At the outer end of a wheel axle, a 6901 bearing (12 mm bore, inner ring 15.8 mm across) must be held on its journal by one central M5 screw, and this part passes the screw's clamping force to the inner ring alone. Taking the bearing's outer face as datum, the journal ends 0.2 mm below it, and at some axles a 1.5 mm plate with a 20 mm wide opening lies on the datum, with screw heads that can come within 13.3 mm of the axis. Nothing, the M5 button head included, may stand out more than 11 mm, a fitter must be able to keep the part from turning while he works the screw, and we need 200 a year for use in mud.

A plain washer would either touch the bearing's outer ring or be too small to grip, so the cap has two diameters. Its nose is 15.5 mm across, just inside the 15.8 mm inner ring, and 2.5 mm high. That lifts the 22 mm head 1 mm clear of the plate. At 11 mm radius the head also passes the plate's screws, with 2.3 mm to spare.

The journal ends short of the bearing's face, so the screw clamps the ring and not the shaft.

The cap is 6.5 mm high, and an M5 button head adds 2.75 mm: 9.25 mm of the 11 allowed. Three 2.5 mm holes on a 7.5 mm radius take a pin spanner, outside the screw's head.

It is turned from 6061 bar and parted off, with a 5.5 mm hole through it. It carries no drive torque, so it needs no key or flat.

The part in CadQuery (millimetres):

```python
"""Axle cap."""

import cadquery as cq

CLEAR = {1.6: 1.8, 3: 3.4, 4: 4.5, 5: 5.5, 6: 6.6, 8: 9, 10: 11}
LEAD_IN = 0.4

AXLE_CAP_H = 6.5


def make_axle_cap():
    cap = (
        cq.Workplane("XY")
        .circle(15.5 / 2)
        .extrude(2.5)
        .faces(">Z")
        .workplane()
        .circle(22 / 2)
        .extrude(AXLE_CAP_H - 2.5)
        .faces(">Z")
        .workplane()
        .hole(CLEAR[5])
    )
    # Outer corners are chamfered, but not the inner corner under the head
    cap = (
        cap.edges("%CIRCLE")
        .filter(lambda e: not (abs(e.radius() - 15.5 / 2) < 0.01 and e.Center().z > 1))
        .chamfer(LEAD_IN)
    )
    return (
        cap.faces(">Z")
        .workplane(origin=(0, 0, AXLE_CAP_H))
        .polarArray(7.5, 0, 360, 3)  # for a pin spanner
        .circle(2.5 / 2)
        .cutBlind(-2.5)
    )


result = make_axle_cap()
```
